Floor of a welding-type power source, case 477 x 236 mm outside. Datum: middle of the case's rear lower edge; x forward, y sideways.

Four M6 bolts from the frame come up at x = 63 and 422, y = ±100. A heat sink, 240 x 121 mm, centred at (192, -36), hangs its fins to z = 4; the floor must close their channels. Its brackets screw down at x = 122 and 262, y = -105.6 and 33.6. The transformer, at (395, -36), has screws 57 mm to each side in y. Six units at y = 76, x = 167, 236, 315, 372, 399 and 441, have theirs at 29 mm. All are ST4.2.

Panels 1.2 mm thick screw on all round, also with ST4.2: at both ends at y = ±100, 19 mm up, and on the sides 16 mm up, at x = 238 on the -y side and x = 29, 180 and 330 on the +y side. M6 earth studs go at (331, -100) and (331, 28), an M4 one at (86, -60); an 11 mm drain tube passes at (88, 77).

The units weigh about 11 kg, and the machine gets bumped. 3,000 a year.

All the heavy units stand here, so the floor is 2 mm steel, laser-cut and folded into a tray with flanges 30 mm high. The flanges give the panels something to screw to, and they stiffen the floor. If 110 N hangs midway between bolts 359 mm apart, the moment is 9.9 Nm, and the two side flanges alone carry it at about 16 MPa.

The tray is 474.6 x 233.6 mm, so 1.2 mm panels come flush with the case's outline. The flanges stop short of the corners, which leaves room to fold them.

Tapping screws cut their own threads in 3.3 mm holes, so the units need no nuts underneath. The frame bolts get 8.7 mm holes for clinch nuts, as nobody can hold a nut inside a filled case. Under the sink the floor is plain but for the small earth stud's hole, with 2 mm left below the fins. The tray is powder coated, and the earth points are masked.

The model, in OpenSCAD:

```openscad
/* Base. */

$fn = 96;

SIDES = [-1, 1];
SHEET = 1.2;
PUMP_X = 342;
CYLINDER_X = 102;
FOOT_X = 26;
MEMBER_X = [111, PUMP_X - CYLINDER_X - FOOT_X, PUMP_X + CYLINDER_X + FOOT_X];
CASE_L = 477;
CASE_W = 236;
CASE_X = 48;
BASE_T = 2;
BASE_H = 30;
HALF = CASE_W / 2 - SHEET;
COVER_SCREWS = [[29, 274], [238, 16], [450, 140]];
PANEL_SCREWS = [for (y = [-100, 100]) [y, 19]];
SIDE_SCREWS = [for (x = [29, 180, 330]) [x, 16]];
CASE_BOLTS = [for (x = [MEMBER_X[0], MEMBER_X[2]]) for (s = SIDES) [x - CASE_X, s * 100]];
SINK_X = 192;
SINK_Y = -36;
FINS = 26;
FIN_T = 1.2;
FIN_PITCH = 4.8;
SINK_W = (FINS - 1) * FIN_PITCH + FIN_T;
SINK_SCREW_X = 70;
SINK_SCREWS = [for (a = SIDES) for (b = SIDES)
    [SINK_X + a * SINK_SCREW_X, SINK_Y + b * (SINK_W / 2 + 9)]];
EARTH_AT = [for (y = [-100, 28]) [331, y]];
UNITS = [  // place on the base, body
    [[395, SINK_Y], [90, 100, 110]],  // Transformer
    [[167, 76], [60, 44, 80]],        // Link capacitor
    [[236, 76], [70, 44, 70]],        // Ignition unit
    [[315, 76], [80, 44, 115]],       // Choke
    [[372, 76], [30, 44, 50]],        // Current sensor
    [[399, 76], [20, 44, 35]],        // Transfer relay
    [[441, 76], [20, 44, 35]],        // Trigger relay
];
AIR_AT = [77, 199];
REGULATOR_X = 87;
DRAIN_AT = [SHEET + REGULATOR_X, AIR_AT[0]];

function ears(size) = [for (s = SIDES) [0, s * (size[1] / 2 + 7)]];

UNIT_SCREWS = [for (unit = UNITS) for (ear = ears(unit[1])) unit[0] + ear];
BOND_AT = [86, -60];  // earth stud, underneath, takes the pump's strap
PILOT = 3.3;

// Section with its two lower corners rounded.
module trough(width, r) {
    hull() {
        for (s = SIDES)
            translate([s * (width / 2 - r), r]) circle(r);
        translate([-width / 2, r]) square([width, BASE_H - r]);
    }
}

// Sheet bent up into a channel, with its bends along the axis.
module strip(length, width, axis, t, r) {
    along = axis == "X" ? length : width;
    across = axis == "X" ? width : length;
    translate([CASE_L / 2, 0, 0])
        rotate([90, 0, axis == "X" ? 90 : 0])
            linear_extrude(height = along, center = true)
                difference() {
                    trough(across, r + t);
                    translate([0, t]) trough(across - 2 * t, r);
                }
}

module punch(places, d) {
    for (p = places)
        translate([p[0], p[1], 0]) cylinder(d = d, h = 8, center = true);
}

t = BASE_T;

difference() {
    union() {
        strip(CASE_L - 2 * (SHEET + 2 * t), 2 * HALF, "X", t, t);
        strip(CASE_L - 2 * SHEET, 2 * HALF - 4 * t - 4, "Y", t, t);
    }
    punch(concat(UNIT_SCREWS, SINK_SCREWS), PILOT);
    punch(CASE_BOLTS, 8.7);
    punch(EARTH_AT, 6);
    punch([DRAIN_AT], 12);
    for (x = [SHEET, CASE_L - SHEET])
        translate([x, 0, 0]) rotate([90, 0, 90]) punch(PANEL_SCREWS, PILOT);
    translate([0, -HALF, 0]) rotate([90, 0, 0]) punch([COVER_SCREWS[1]], PILOT);
    translate([0, HALF, 0]) rotate([90, 0, 0]) punch(SIDE_SCREWS, PILOT);
    punch([BOND_AT], 4);
}
```
